This part joins a drive wheel's polyurethane tyre to the gearbox of a 740 kg loaded warehouse robot. The tyre is 180 mm in diameter and 44 mm wide, and is moulded directly onto the part. Measured outward from the tyre's mid-plane, the gearbox flange ends at 6 mm; it is 90 mm across, with a pilot 40 mm in diameter and 3 mm high and eight M6 threads on a 72 mm circle. The gearbox nose behind it also lies inside the wheel, and the vehicle's side is 24 mm outboard of the mid-plane. A small badge with a moulding stub on its back is glued to the outer face, 27 mm from the axis. The wheel carries up to about 2.1 kN and transmits 90 N m at peak, in both directions, and must come off for a new tyre. 2,000 a year on dry indoor floors.

A rim on a web, open inward to take the gearbox nose, is a natural casting. At 2,000 a year sand-cast grey iron suits it, with only the web's faces and pilot turned and the holes drilled.

The rim is 164 mm across at most, which leaves 8 mm of tyre. It tapers both ways from the web, so it releases from the sand. The taper hardly holds the tyre sideways: to creep inboard, the tyre need stretch by only 0.3 mm on 82 mm radius, or 0.4%. So the rim must be blasted, left unpainted and coated with a bonding primer before the tyre is moulded on. Twelve flutes, 2 mm deep, key the tyre against turning: 90 N m at 82 mm radius is 1.1 kN, or about 1 MPa on the flutes' flanks.

The web is 10 mm thick where it is clamped and 7 mm outside that. Its inner face lies 6 mm outboard of the mid-plane, with a 40 mm recess, 4 deep, for the pilot.

Eight 6.6 mm holes take the wheel screws. Four M5 threads between them press the wheel off its pilot. A shallow dimple takes the badge's stub.

The model, in FreeCAD:

```python
"""Wheel hub."""

import math

import FreeCAD as App
import Part
from FreeCAD import Vector

LEAN = 1.5
WHEEL_W = 44
HUB_R = 82
WHEEL_PCD, WHEEL_SCREWS, WHEEL_PILOT, WEB_Z, WEB_T = 72, 8, 40, 6, 10
BADGE_R = 27
HUB_FLUTES, FLUTE_R, FLUTE_DEPTH = 12, 5, 2
CLEARANCE = {3: 3.4, 4: 4.5, 5: 5.5, 6: 6.6, 8: 9}
SLOPE = math.tan(math.radians(LEAN))
Z = Vector(0, 0, 1)


def rod(d, start, way, length):
    """A cylinder from start along way."""
    return Part.makeCylinder(d / 2, length, Vector(*start), way)


def polar(r, angle):
    return r * math.cos(math.radians(angle)), r * math.sin(math.radians(angle))


def circle_of(pcd, count, start=0):
    return [polar(pcd / 2, start + 360 * k / count) for k in range(count)]


def shape(points):
    """A closed outline; a corner with a third number is rounded by that radius."""
    corners = [Vector(p[0], 0, p[1]) for p in points]
    count = len(corners)
    ends, arcs = [], []
    for i, p in enumerate(points):
        corner = corners[i]
        if len(p) > 2:
            r = p[2]
            a = (corners[i - 1] - corner).normalize()
            b = (corners[(i + 1) % count] - corner).normalize()
            half = a.getAngle(b) / 2
            start = corner + a * (r / math.tan(half))
            end = corner + b * (r / math.tan(half))
            middle = corner + (a + b).normalize() * (r / math.sin(half) - r)
            ends.append((start, end))
            arcs.append(Part.Arc(start, middle, end).toShape())
        else:
            ends.append((corner, corner))
            arcs.append(None)
    edges = []
    for i in range(count):
        if arcs[i]:
            edges.append(arcs[i])
        edges.append(Part.LineSegment(ends[i][1], ends[(i + 1) % count][0]).toShape())
    return Part.Face(Part.Wire(edges))


def turned(profile):
    """Revolves (radius, z) corners about the upright through the origin."""
    return shape(profile).revolve(Vector(0, 0, 0), Z, 360)


HUB_FACE_Z = WEB_Z + WEB_T
HUB_HOLES = [rod(CLEARANCE[6], (*at, HUB_FACE_Z), -Z, WEB_T) for at in circle_of(WHEEL_PCD, WHEEL_SCREWS, 180 / WHEEL_SCREWS)]
BADGE_DIMPLE = [  # takes the vestige of the badge's sprue
    rod(CLEARANCE[6], (BADGE_R, 0, HUB_FACE_Z), -Z, 0.5),
    Part.makeCone(CLEARANCE[6] / 2, 0, 0.3 * CLEARANCE[6], Vector(BADGE_R, 0, HUB_FACE_Z - 0.5), -Z),
]
HUB_JACKS = [rod(5, (*at, HUB_FACE_Z), -Z, WEB_T) for at in circle_of(WHEEL_PCD, 4, 45)]  # to press the wheel off its pilot


def hub_profile():
    """Half section. The rim is drafted both ways from the web, to release from the sand."""
    h, mid, land = WHEEL_W / 2, WEB_Z + WEB_T / 2, WHEEL_PCD / 2 + 12
    return [(0, WEB_Z), (land, WEB_Z), (land + 2, WEB_Z + 1.5, 3), (HUB_R - 9, WEB_Z + 1.5, 4), (HUB_R - 8, -h), (HUB_R - 1, -h), (HUB_R, mid), (HUB_R - 0.3, h),
            (HUB_R - 7, h, 2), (HUB_R - 12, HUB_FACE_Z - 1.5, 4), (land + 2, HUB_FACE_Z - 1.5, 3), (land, HUB_FACE_Z), (0, HUB_FACE_Z)]


def hub_casting():
    """Flutes across the rim key the tyre against turning"""
    h, mid = WHEEL_W / 2 + 1, WEB_Z + WEB_T / 2
    first = 180 / HUB_FLUTES
    origin = Vector(0, 0, 0)
    # the rim's seam lies in the first flute
    hub = turned(hub_profile()).rotated(origin, Z, first)
    r = HUB_R + FLUTE_R - FLUTE_DEPTH
    lower = Part.makeCone(FLUTE_R + (h + mid) * SLOPE, FLUTE_R, h + mid, Vector(r, 0, -h))
    upper = Part.makeCone(FLUTE_R, FLUTE_R + (h - mid) * SLOPE, h - mid, Vector(r, 0, mid))
    flutes = []
    for k in range(HUB_FLUTES):
        angle = first + 360 * k / HUB_FLUTES
        flutes += [lower.rotated(origin, Z, angle), upper.rotated(origin, Z, angle)]
    return hub.cut(flutes)


def make_wheel_hub():
    pilot = rod(WHEEL_PILOT, (0, 0, WEB_Z), Z, 4)  # pilot for the reducer's flange
    return hub_casting().cut([pilot] + HUB_HOLES + HUB_JACKS + BADGE_DIMPLE)


result = make_wheel_hub()
Part.show(result)
```
